We need the rear end of a servo motor: it holds the rear bearing and carries the encoder and its cover. The datum is the joint with the motor body. Coordinates are seen from the front, y up.

- Body: 80 mm square, its corners cut back to 25 mm from both centre lines for the mounting bolts. 71 mm bore, free for 2.1 mm ahead of the joint; beyond that only the middle 39.4 mm is free. M4 screws at (21, 35.5) and quarter turns have their 7 mm heads bearing 3 mm behind the joint. A 3 mm dowel sits at (14, -37).
- Bearing: 32 mm outside, from 6 mm ahead of the joint to 4 mm behind. Its outer ring must slide. Behind it sit springs 1.7 mm high, pushing with 201 N, and a 0.2 mm shim. A 32 x 1.5 mm O-ring round it stops creep.
- Cover: its gasket lies 7.5 mm behind the joint, with M3 screws at (-21, 35.5) and quarter turns.
- Encoder: it sits 10 mm behind the joint, in a 21 mm hole. M3 screws are at (±30.5, 0) and at radius 31.4 mm, 72° and 108°. Its 3 mm peg is at (-25, 0).

Radial load 136 N; about 100 °C; 20,000 a year.

The bearing's outer ring has to slide under its springs, so the seat is turned to 32.02 mm. A groove of 34.5 mm diameter squeezes the 1.5 mm O-ring by 0.25 mm, which resists creep without locking the ring. The seat's floor is 4.1 mm thick and takes the 201 N.

I die-cast the bracket in A380 and turn it from both sides. A 70.94 mm spigot, 2 mm long, centres it in the body. On the other side a 70 mm platform stands 2.5 mm above the gasket face. It centres the cover and gives the encoder a machined seat.

Pockets from the front leave a 3 mm floor. The ribs that take the encoder's screws are 6 mm wide, and the other two are 3 mm. The edge is scalloped round the M4 heads, so they sit below the gasket.

The model, in FreeCAD:

```python
"""Rear bracket. Z points forward from the motor's mounting face, so the joint with the body is at Z = -100."""

import math
import FreeCAD as App
import Part
from FreeCAD import Vector

FRAME = 80
RELIEF, RELIEF_R, EDGE_R = 25, 7, 1.5  # the corner reliefs clear the mounting bolts
NOTCH_U, NOTCH_V, NOTCH_R = 21, 35.5, 4  # screw places beside the reliefs
DRAFT = 1.5
Z_HOUSING_REAR = -100
Z_SCREW_SEAT = -103
Z_GASKET = -107.5
LEAD_IN = 0.5
M3 = 3
M4_CLEAR = 4.5
M3_DRILL = 2.5
TAP_RUN_OUT = 1.5
DOWEL_HOLE_DEPTH = 4
DOWEL_AT = (14, -37)
DOWEL_PRESS, DOWEL_SLIP, DOWEL_DRILL, DOWEL_RUN_OUT = 2.98, 3.2, 2.9, 0.6  # the dowel is pressed in; the encoder's peg has room
RIB_W = 3
BOSS_W = 6
POCKET_R = 1.8
SPIGOT_PLAY = 0.06
CORE_TIP_R = 0.8
REAR_BORE_D = 71
REAR_SPIGOT_L, Z_REAR_HUB, REAR_HOLE_D = 2, -93.5, 21
REAR_POCKET_R, Z_REAR_POCKET, REAR_RIB_ANGLES = (19.5, 32.5), -107, (240, 300)  # wider ribs take the encoder's screws
PLATFORM_D, Z_PLATFORM = 70, -110  # centres the cover and carries the encoder
REAR_BEARING, Z_REAR_BEARING = (12, 32, 10, 18.4), -104  # 6201
REAR_FLOAT = 0.02
CREEP_GROOVE = (34.5, 2)
Z_CREEP_RING = -100.5
WAVE_T = 0.4
WAVE_RISE = 0.5
WAVE_WASHERS = 3
WAVE_H = WAVE_WASHERS * WAVE_T + WAVE_RISE
REAR_SHIM = (31.8, 22, 0.2)  # picked for the wave washers' height; keeps their crests off the aluminium
Z_REAR_SEAT = Z_REAR_BEARING - WAVE_H - REAR_SHIM[2]
HOLDER_PEG_R = 25
HOLDER_SCREW_R, HOLDER_TAP_DEPTH = 30.5, 5.5  # a driver passes the rim of the encoder's circuit board
CLAMP_SCREW_R = 31.4
CLAMP_ANGLES = (72, 108)
CLAMP_TAP_DEPTH = 6.5


def polar(radius, angle):
    return (radius * math.cos(math.radians(angle)), radius * math.sin(math.radians(angle)))


def turned(point, angle):
    c, s = polar(1, angle)
    return (point[0] * c - point[1] * s, point[0] * s + point[1] * c)


def quartered(point):
    return [turned(point, angle) for angle in range(0, 360, 90)]


BODY_SCREWS = quartered((NOTCH_U, NOTCH_V))
COVER_SCREWS = quartered((-NOTCH_U, NOTCH_V))
HOLDER_SCREWS = [(-HOLDER_SCREW_R, 0), (HOLDER_SCREW_R, 0)]
CLAMP_SCREWS = [polar(CLAMP_SCREW_R, angle) for angle in CLAMP_ANGLES]


def revolved(points):
    """A closed (radius, z) outline revolved about Z."""
    corners = [Vector(r, 0, z) for r, z in points]
    face = Part.Face(Part.makePolygon(corners + corners[:1]))
    return face.revolve(Vector(0, 0, 0), Vector(0, 0, 1), 360)


def outline_wire(arcs, z, wall=0):
    """Arcs (centre, radius, from angle, to angle) joined by lines, counterclockwise; wall sets the outline inward."""
    curves = []
    for centre, radius, first, last in arcs:
        r = radius - math.copysign(wall, last - first)
        points = []
        for angle in (first, (first + last) / 2, last):
            x, y = polar(r, angle)
            points.append(Vector(centre[0] + x, centre[1] + y, z))
        curves.append(points)
    edges = []
    for before, points in zip(curves[-1:] + curves[:-1], curves):
        if before[2].distanceToPoint(points[0]) > 1e-6:
            edges.append(Part.LineSegment(before[2], points[0]).toShape())
        edges.append(Part.Arc(*points).toShape())
    return Part.Wire(edges)


def frame_outline(notched=False):
    """The square with its corner reliefs, scalloped at the body's screws if notched."""
    edge = FRAME / 2 - EDGE_R
    relief = RELIEF + RELIEF_R
    corner = [((edge, RELIEF - EDGE_R), EDGE_R, 0, 90)]
    if notched:
        # the round between the relief and the notch
        y = NOTCH_V - NOTCH_R - EDGE_R
        reach = RELIEF_R + EDGE_R
        meet = math.degrees(math.asin((relief - y) / reach))
        corner += [
            ((relief, relief), RELIEF_R, 270, 180 + meet),
            ((relief - polar(reach, meet)[0], y), EDGE_R, meet, 90),
            ((NOTCH_U, NOTCH_V), NOTCH_R, 270, 180),
            ((NOTCH_U - NOTCH_R - EDGE_R, edge), EDGE_R, 0, 90),
        ]
    else:
        corner += [
            ((relief, relief), RELIEF_R, 270, 180),
            ((RELIEF - EDGE_R, edge), EDGE_R, 0, 90),
        ]
    return [(turned(centre, turn), radius, first + turn, last + turn)
            for turn in range(0, 360, 90) for centre, radius, first, last in corner]


def pocket_outlines(radii, wide_ribs, ribs):
    """A ring of pockets between ribs at the given angles; the wide ones take screws."""
    all_ribs = sorted([(angle, BOSS_W) for angle in wide_ribs] + [(angle, RIB_W) for angle in ribs])
    inner, outer = radii[0] + POCKET_R, radii[1] - POCKET_R

    def lean(width, radius):
        return math.degrees(math.asin((width / 2 + POCKET_R) / radius))

    pockets = []
    for i, (a, width_a) in enumerate(all_ribs):
        b, width_b = all_ribs[(i + 1) % len(all_ribs)]
        if b <= a:
            b += 360
        outer_a, outer_b = a + lean(width_a, outer), b - lean(width_b, outer)
        inner_a, inner_b = a + lean(width_a, inner), b - lean(width_b, inner)
        pockets.append([
            (polar(outer, outer_a), POCKET_R, a - 90, outer_a),
            ((0, 0), radii[1], outer_a, outer_b),
            (polar(outer, outer_b), POCKET_R, outer_b, b + 90),
            (polar(inner, inner_b), POCKET_R, b + 90, inner_b + 180),
            ((0, 0), radii[0], inner_b, inner_a),
            (polar(inner, inner_a), POCKET_R, inner_a + 180, a + 270),
        ])
    return pockets


def drafted(outline, start, end, angle=DRAFT, wall=0):
    """The outline drawn from one station to another, narrowing as it goes; wall sets its start inward."""
    narrowing = abs(end - start) * math.tan(math.radians(angle))
    return Part.makeLoft([outline_wire(outline, start, wall), outline_wire(outline, end, wall + narrowing)], True, True)


def blind_hole(diameter, depth, drill, run_out=TAP_RUN_OUT):
    """A tapped, reamed or only drilled hole down from the origin, with the drill's run-out and point."""
    step = [(diameter / 2, -depth), (drill / 2, -depth)] if diameter > drill else []
    return revolved([(0, 0), (diameter / 2, 0), *step, (drill / 2, -depth - run_out), (0, -depth - run_out - 0.3 * drill)])


def dowel_hole(diameter, drill=DOWEL_DRILL):
    return blind_hole(diameter, DOWEL_HOLE_DEPTH, drill, DOWEL_RUN_OUT)


def at(points, z, flip=False):
    return [App.Placement(Vector(x, y, z), App.Rotation(Vector(1, 0, 0), 180 * flip)) for x, y in points]


def cored(outline, start, end, angle):
    """Die steel that reaches into a casting: drafted, with a round tip."""
    core = drafted(outline, start, end, angle)
    tip = [e for e in core.Edges if all(abs(v.Z - end) < 0.01 for v in e.Vertexes)]
    return core.makeFillet(CORE_TIP_R, tip)


def rear_pockets():
    outlines = pocket_outlines(REAR_POCKET_R, (0, 180, *CLAMP_ANGLES), REAR_RIB_ANGLES)
    return [cored(outline, Z_HOUSING_REAR + REAR_SPIGOT_L, Z_REAR_POCKET, 2 * DRAFT) for outline in outlines]


spigot, seat, platform, hub = (REAR_BORE_D - SPIGOT_PLAY) / 2, (REAR_BEARING[1] + REAR_FLOAT) / 2, PLATFORM_D / 2, REAR_POCKET_R[0]
front = Z_HOUSING_REAR + REAR_SPIGOT_L

flange = drafted(frame_outline(), Z_HOUSING_REAR, Z_SCREW_SEAT)
flange_draft = (Z_HOUSING_REAR - Z_SCREW_SEAT) * math.tan(math.radians(DRAFT))
frame = drafted(frame_outline(notched=True), Z_SCREW_SEAT, Z_GASKET, wall=flange_draft)
core = revolved([(0, Z_REAR_HUB), (hub - 2 * LEAD_IN, Z_REAR_HUB), (hub - LEAD_IN, front), (spigot - LEAD_IN, front), (spigot, front - LEAD_IN),
                 (spigot, Z_SCREW_SEAT), (platform, Z_SCREW_SEAT), (platform, Z_PLATFORM + LEAD_IN), (platform - LEAD_IN, Z_PLATFORM), (0, Z_PLATFORM)])
bracket = flange.fuse(frame).fuse(core).removeSplitter()

bore = revolved([(0, Z_REAR_HUB), (seat + LEAD_IN, Z_REAR_HUB), (seat, Z_REAR_HUB - LEAD_IN), (seat, Z_REAR_SEAT), (REAR_HOLE_D / 2, Z_REAR_SEAT),
                 (REAR_HOLE_D / 2, Z_PLATFORM), (0, Z_PLATFORM)])
bracket = bracket.cut(bore)
bracket = bracket.cut(Part.makeCylinder(CREEP_GROOVE[0] / 2, CREEP_GROOVE[1], Vector(0, 0, Z_CREEP_RING - CREEP_GROOVE[1] / 2)))
for pocket in rear_pockets():
    bracket = bracket.cut(pocket)

holes = []
for diameter, screws in ((M4_CLEAR, BODY_SCREWS), (M3, COVER_SCREWS)):
    for x, y in screws:
        holes.append(Part.makeCylinder(diameter / 2, Z_HOUSING_REAR - Z_GASKET, Vector(x, y, Z_GASKET)))
for hole, places in (
    (blind_hole(M3, HOLDER_TAP_DEPTH, M3_DRILL), at(HOLDER_SCREWS, Z_PLATFORM, flip=True)),
    (blind_hole(M3, CLAMP_TAP_DEPTH, M3_DRILL), at(CLAMP_SCREWS, Z_PLATFORM, flip=True)),
    (dowel_hole(DOWEL_SLIP, DOWEL_SLIP), at([(-HOLDER_PEG_R, 0)], Z_PLATFORM, flip=True)),
    (dowel_hole(DOWEL_PRESS), at([DOWEL_AT], Z_HOUSING_REAR)),
):
    holes += [hole.transformed(place.toMatrix()) for place in places]
for hole in holes:
    bracket = bracket.cut(hole)

result = bracket.removeSplitter()
Part.show(result)
```
